In a kiosk's knife switches, a fixed contact must carry up to 361 A from a flat aluminium bar into a copper blade, 6 mm thick and 30 mm wide, while the blade turns through as much as 65° on a 20 mm shaft or pin. The shaft's axis lies 54 mm above the bar's face, straight over a single M8 screw with an 18 mm washer and a 5 mm hexagon socket; the bar is at least 30 mm wide and 4.76 mm thick, and has a second hole of 6.6 mm, 20.55 mm along from the screw. A separate steel spring presses each side of the contact onto the blade with about 60 N, the switch is worked by hand inside an unheated outdoor housing, and 2400 contacts are needed a year.

Current has to pass while the blade turns, so two lips grip it from both sides round its pivot. I cut and bend them, 36 mm wide, from one piece of CuCr1Zr sheet, 1.9 mm thick, which conducts well and stays springy when warm. The flat blank is about 7 mm wider at the tab.

- **Legs:** each takes half the current, 180 A / (36 × 1.9 mm) = 2.6 A/mm².
- **Foot:** 25.9 mm wide, so it fits a 30 mm bar. Its flat inside is 18.3 mm, just enough for the washer.
- **Lips:** 6 mm apart, for the blade. The 5 mm key also passes between them to drive the screw.
- **Pivot holes:** 20.3 mm, so the shaft turns freely in them.
- **Tab:** 5 mm wide, bent down into the bar's second hole. It stops the jaw from turning on its one screw. At 4.5 mm deep it does not come through the thinnest bar.
- **Finish:** foot and tab are tinned, 10 µm thick, after bending, so that the cut edges are covered too. Under bare copper the aluminium bar would corrode in a damp housing, and the joint would overheat. The bar is brushed bright and greased just before the jaw is screwed on. The tin is only wiped clean, as a brush would take it off.

The part in CadQuery (millimetres):

```python
"""Hinge jaw. Its foot and tab are tinned, 10 µm thick, after bending."""

import math

import cadquery as cq

JAW_T = 1.9
HINGE_JAW_W = 36
JAW_H = 71
JAW_AXIS = 54
JAW_FOOT = 12
TAB_W, TAB_OUT, TAB_DEEP = 5, 3.5, 4.5
BLADE_T = 6
SHAFT_D = 20


def lyre(wide, out, foot_r, neck_r):
    """A full lyre whose sides lie this far out from the middle of the sheet."""
    t = JAW_T / 2
    neck = BLADE_T / 2 + t
    rise = out * math.tan(math.atan2(JAW_FOOT - neck, 37 - 27) / 2)
    right = [
        (JAW_FOOT + out, t - out),
        (JAW_FOOT + out, 27 + rise),
        (neck + out, 37 + rise),
        (neck + out, JAW_H + 2),
    ]
    left = [(-x, z) for x, z in reversed(right)]
    return (
        cq.Workplane("XZ")
        .polyline(right + left)
        .close()
        .extrude(wide / 2, both=True)
        .edges("|Y")
        .edges(cq.selectors.BoxSelector((-20, -wide, -1), (20, wide, 30)))
        .fillet(foot_r)
        .edges("|Y")
        .edges(cq.selectors.BoxSelector((-20, -wide, 30), (20, wide, 45)))
        .fillet(neck_r)
    )


def jaw(wide):
    """A copper lyre on z = 0 whose lips lie on a 6 mm blade. Its screw is driven between the lips, and a tab at -y keeps it from turning."""
    t, tab = JAW_T / 2, -wide / 2 - TAB_OUT
    sheet = lyre(wide, t, 2 * JAW_T, JAW_T).cut(lyre(wide, -t, JAW_T, 2 * JAW_T))
    lug = (
        cq.Workplane("YZ")
        .polyline([
            (0, 0),
            (tab + t, 0),
            (tab + t, -TAB_DEEP),
            (tab - t, -TAB_DEEP),
            (tab - t, JAW_T),
            (0, JAW_T),
        ])
        .close()
        .extrude(TAB_W / 2, both=True)
        .edges("|X")
        .edges(cq.selectors.NearestToPointSelector((0, tab - t, JAW_T)))
        .fillet(2 * JAW_T)
        .edges("|X")
        .edges(cq.selectors.NearestToPointSelector((0, tab + t, 0)))
        .fillet(JAW_T)
    )
    screw = cq.Workplane("XY").circle(8.4 / 2).extrude(JAW_T)
    return sheet.union(lug).cut(screw)


shaft = (
    cq.Workplane("YZ")
    .center(0, JAW_AXIS)
    .circle((SHAFT_D + 0.3) / 2)
    .extrude(10, both=True)
)

result = jaw(HINGE_JAW_W).cut(shaft)
```
